Design the fixed half of a concealed hinge for sheet-steel cabinet doors.

- It is welded to the inner side face of a frame upright, which is 50 mm deep. Datum: the edge where that face meets the upright's front.
- The pin is vertical, 4.95 mm thick, 15 mm in front of the datum and 10 mm outward, over the upright.
- The door's knuckle on the pin is 10 mm across and 35 mm long.
- The door is a pan of 2 mm sheet with a 20 mm edge flange. The flange's inner face runs 5 mm from the pin's axis. With the door open at 90°, the flange's tip reaches 3 mm inward past the datum.
- The heaviest door weighs 16 kg; one hinge may have to carry all of it.
- One part for left and right doors. 3,200 a year.

The flange swings through the straight line from upright to pin, so the arms have to go round it. Two hooked arms run inward from the back plate, forward past the frame and then outward to the pin. Their throat lies 7 mm inside the datum face, 4 mm clear of the open flange's tip. The eye is 9 mm across, which leaves 0.5 mm to the flange.

The fork is 42 mm high in 3 mm sheet. That leaves 36 mm between the arms for the 35 mm knuckle. It is the same upside down, so it serves both hands.

If one lower arm carries 160 N, the lever from pin to throat is 17 mm and the section 9 × 3 mm: 160 × 17 / 13.5 = 201 N/mm². Plain drawing steel might yield there, so the fork is S355. It is laser-cut and folded, and the 5 mm bores are reamed in line afterwards, as folding would not keep them true.

The part in CadQuery (millimetres):

```python
"""Hinge fork. Its back lies on an upright's web; two hooked arms reach round the door's flange, and are reamed in line after folding.

It is drawn lying down: the pin runs along y. From the datum edge, x runs back along the upright and z outward; y = 0 is the fork's mid-height.
"""

import cadquery as cq

SHEET = 2
POST_LEG = 25
LEFT_WEB = SHEET + POST_LEG
FACE_Y = -22
DOOR_EDGE = 10
HINGE_IN = 7
HINGE_X, HINGE_Y = DOOR_EDGE + HINGE_IN, FACE_Y + HINGE_IN
FORK_H, FORK_T, FORK_REACH, FORK_EYE, FORK_BACK = 42, 3, 26, 9, 30
FORK_BORE = 5


def channel(width, height, radius):
    """A solid bar along the fork's back, with its two upper edges rounded; the smaller one is cut out of the larger."""
    return (
        cq.Workplane("YZ", origin=(2 * SHEET, 0, 0))
        .center(0, -FORK_REACH + height / 2)
        .rect(width, height)
        .extrude(FORK_BACK - 2 * SHEET)
        .edges("|X and >Z")
        .fillet(radius)
    )


pin, eye = (HINGE_Y, LEFT_WEB - HINGE_X), FORK_EYE / 2
heel, throat = (pin[0] - eye, -FORK_REACH), (pin[0] + eye, -2 * FORK_T - 1)

back = channel(FORK_H, FORK_REACH, 2 * FORK_T).cut(
    channel(FORK_H - 2 * FORK_T, FORK_REACH - FORK_T, FORK_T)
)

mid_y = -(FORK_H - FORK_T) / 2
arm = (
    cq.Workplane("XZ", origin=(0, -FORK_H / 2 + FORK_T, 0))
    .moveTo(*heel)
    .lineTo(2 * SHEET, heel[1])
    .lineTo(2 * SHEET, throat[1])
    .lineTo(*throat)
    .lineTo(throat[0], pin[1])
    .threePointArc((pin[0], pin[1] + eye), (heel[0], pin[1]))
    .close()
    .extrude(FORK_T)
    .edges(
        cq.selectors.NearestToPointSelector((heel[0], mid_y, heel[1]))
        + cq.selectors.NearestToPointSelector((throat[0], mid_y, throat[1]))
    )
    .fillet(FORK_T)
)

bore = cq.Workplane("XZ").moveTo(*pin).circle(FORK_BORE / 2).extrude(FORK_H, both=True)

result = back.union(arm).union(arm.mirror("XZ")).cut(bore)
```
